Two halves, left and right of a pole's middle plane, form the carrier that moves its contacts. Design one half. Datum: the camshaft axis, with y back and z up, at OFF; the carrier then moves 6.55 mm forward. Top and bottom are alike.

- Cam: 6 mm thick, in the middle, on a 3 × 14 mm dowel at y 15.25, z 0, which must not work out.
- Keepers: plates 23 × 9 × 2.5 mm across both halves, y 5.7 to 8.2, z ±26.5.
- Yokes: 19.4 wide, 9 high, backs at y 13.2; they need 2.3 mm of travel to the rear.
- Contact springs: 9 mm across, rear ends at y 23.2, 43 N each for years, warm.
- Housing: walls 14 mm from the middle, 2.6 mm grooves at z ±26.5, from 11.8 mm outwards.
- Opening spring: 3.4 mm across, 12.2 mm from the middle at z 8.6, pushes back at y 23.2.
- Bridges: between keepers and yokes, y 8.2 to 10.7, 21 mm high and up to 16.1 mm wide in all; they move back with the yokes.
- Fixed in y and z, to be cleared over the whole stroke: the cam's hub, 11.6 mm across on the datum, from wall to wall; its bearings, 15.2 mm across, from 12 mm outwards; a tie rod boss, 7.6 mm across at y 22.9, z 0, from wall to wall; the back wall at y 25.5; arc plates between y 2.1 and 8.4, which from 8.5 mm outwards come within 7.1 mm of z ±26.5; ribs in front, from wall to wall, which reach back to y -2.05 between z 13 and 21, with corners rounded to 1.8 mm, and to y -2.55 from z 32.7 up; ribs from 7.2 mm outwards, which reach back to y 1.7 from z 33.5 up; ribs on both sides of the opening spring, from 11.8 mm outwards, 1.8 to 3.3 mm from its axis.

A welded contact pulls the keepers with 850 N in all and the dowel sideways with 1.3 kN. Quantity: 80,000 a year.

The springs press for years in a warm switch, so creep decides the material: glass-filled polyester (BMC), injected into a heated mould. The half is the same above and below its middle, so one moulding serves both sides.

A cheek 3.4 mm thick has windows for the keepers and pockets in which the yokes slide. Cups behind them seat the springs. The dowel hole is blind, so two closed halves shut the dowel in, and the housing's grooves keep the halves together. The tongues in those grooves are 2.4 mm wide and about 21 mm long, and spread the sideways force to under 10 MPa.

The keeper windows are 2.75 mm wide, and the draft narrows them to 2.68 mm. Plated 2.5 mm sheet can measure about 2.62 mm, and windows of 2.6 mm, which narrow to 2.53 mm, would not take it. The extra 0.15 mm lies at their rear edges; the keepers bear on the front edges, so the contact gap stays.

A spine and an outer rib stiffen the waist, 6.35 mm deep, beside the dowel. In the welded case a quarter of 850 N acts there at 26.5 mm, or 5.6 N m. The rear face is in tension; there the section modulus, less the dowel hole, is about 61 mm³, which gives 92 MPa. A quarter of the sideways force, on about 49 mm², adds 7 MPa. That makes 99 MPa, close to what the compound stands. It needs a type test.

The part in FreeCAD (millimetres):

```python
"""Carrier half. Two of these, face to face on the dowel, make one contact carrier; the grooves of the shells keep them together."""

import math

import FreeCAD as App
import Part
from FreeCAD import Vector

X = Vector(1, 0, 0)
DRAFT = 0.6
SLOPE = math.tan(math.radians(DRAFT))
PITCH = 32
WALL = 2
HALF = PITCH / 2
INNER = HALF - WALL
BAR_T = 2.5
TIP_T = 1.8
BRIDGE_Z = 26.5
GAP = 4.6
WIPE_ROOM = 2.3
BRIDGE_Y = 2 * TIP_T + GAP
IRON_T = 2.5
IRON_L = 9
YOKE_W = 19.4
YOKE_Y = BRIDGE_Y + BAR_T + IRON_T
CONTACT_SPRING = dict(wire=1.2, outer=9, active_coils=3.5, free_length=12, fitted_length=10)
CAM_T = 6
DOWEL_D = 3
DOWEL_L = 14
DOWEL_Y = 15.25
CHEEK_X, CHEEK_OUT, CHEEK_HALF, TONGUE_W = 8.2, 11.6, 6.7, 2.4
WAIST, WAIST_R = (DOWEL_Y - 2.75, DOWEL_Y + 3.6), 6.5
SEAT_Y = YOKE_Y + CONTACT_SPRING["fitted_length"]
OPENER_Z = 8.6
OPENER_Y = 6.5
OPENING_SPRING = dict(wire=0.4, outer=3.4, active_coils=18, free_length=22, fitted_length=round(SEAT_Y - OPENER_Y, 2))
OPENER_X = INNER - 0.1 - OPENING_SPRING["outer"] / 2


def pull(points, x0, x1, slope=SLOPE):
    """Extrudes a clockwise outline of (y, z) points from x0 to x1, its walls drawn in by the draft."""
    inset = abs(x1 - x0) * slope
    root = [Vector(x0, y, z) for y, z in points]
    end = []
    for before, corner, after in zip(root[-1:] + root[:-1], root, root[1:] + root[:1]):
        u = (corner - before).normalize()
        v = (after - corner).normalize()
        end.append(corner + (u - v) * (inset / u.cross(v).x) + X * (x1 - x0))
    return Part.makeLoft([Part.makePolygon(p + p[:1]) for p in (root, end)], True, True)


def rect(y0, y1, z0, z1):
    return [(y0, z0), (y0, z1), (y1, z1), (y1, z0)]


def and_below(points):
    """Completes an upper half."""
    return points + [(u, -v) for u, v in points[::-1]]


keeper, cup = BRIDGE_Y - IRON_T, CONTACT_SPRING["outer"] / 2 + 0.25
nose, tail = keeper - 2.8, SEAT_Y + 1.8
cheek_t = CHEEK_OUT - CHEEK_X
iron_room = IRON_L / 2 + 0.15
bridges = (BRIDGE_Z, -BRIDGE_Z)
openers = (OPENER_Z, -OPENER_Z)

half = pull(and_below([(WAIST[0], BRIDGE_Z - CHEEK_HALF), (nose + 2, BRIDGE_Z - CHEEK_HALF), (nose, BRIDGE_Z - IRON_L / 2), (nose, BRIDGE_Z + IRON_L / 2),
                       (nose + 2, BRIDGE_Z + CHEEK_HALF), (tail, BRIDGE_Z + CHEEK_HALF)]), CHEEK_X, CHEEK_OUT)
half = half.cut(Part.makeCone(WAIST_R, WAIST_R + cheek_t * SLOPE, cheek_t, Vector(CHEEK_X, WAIST[1] + WAIST_R, 0), X))

# windows for the keepers, with room at the rear for thick sheet
for z in bridges:
    half = half.cut(pull(rect(keeper - 0.05, BRIDGE_Y + 0.2, z - iron_room, z + iron_room), CHEEK_X, CHEEK_OUT))

# the legs of the yokes slide in these
for z in bridges:
    half = half.cut(pull(rect(BRIDGE_Y - 1, YOKE_Y + WIPE_ROOM, z - iron_room, z + iron_room), CHEEK_X, YOKE_W / 2 + 0.2, 0))

# the spine bears the handle's pull on a welded contact
spine = pull(and_below([(WAIST[0], 13), (WAIST[0] + 0.8, 15), (WAIST[0] + 0.8, BRIDGE_Z - cup - 0.3), (WAIST[1], BRIDGE_Z - cup - 0.3)]),
             CHEEK_X, CAM_T / 2 + 0.3)
half = half.fuse(spine)

# and a rib backs it at the waist
half = half.fuse(pull(rect(WAIST[0] + 2.2, WAIST[1] - 0.1, -5, 5), CHEEK_OUT, INNER - 0.4))

# cups for the contact springs
for z in bridges:
    half = half.fuse(pull(rect(YOKE_Y + WIPE_ROOM, tail, z - CHEEK_HALF, z + CHEEK_HALF), CHEEK_X, 0))

# the floor of a cup leans by 1 degree, so that it leaves the mould
lean = App.Rotation(Vector(0, 0, 1), -1).multVec(Vector(0, -1, 0))
for z in bridges:
    half = half.cut(Part.makeCylinder(cup, SEAT_Y - YOKE_Y - 2, Vector(0, SEAT_Y + 0.08, z), lean))

# groove for the opening spring
for z in openers:
    half = half.cut(pull(rect(0, SEAT_Y, z - 1.8, z + 1.8), CHEEK_OUT, OPENER_X - 1.9, 0))

# guide tongues, and the lug that the opening spring presses on
for z in bridges:
    half = half.fuse(pull(rect(nose + 0.5, tail - 0.1, z - TONGUE_W / 2, z + TONGUE_W / 2), CHEEK_OUT, INNER - 0.2, 0))
for z in openers:
    half = half.fuse(pull(rect(SEAT_Y, tail - 0.1, z - 1.4, z + 1.4), CHEEK_OUT, INNER - 0.2, 0))

# blind, so that the dowel is shut in
dowel_r = (DOWEL_D + 0.04) / 2
half = half.cut(Part.makeCone(dowel_r, dowel_r + DOWEL_L / 2 * SLOPE, DOWEL_L / 2, Vector(DOWEL_L / 2 + 0.1, DOWEL_Y, 0), X * -1))

result = half.removeSplitter()
Part.show(result)
```
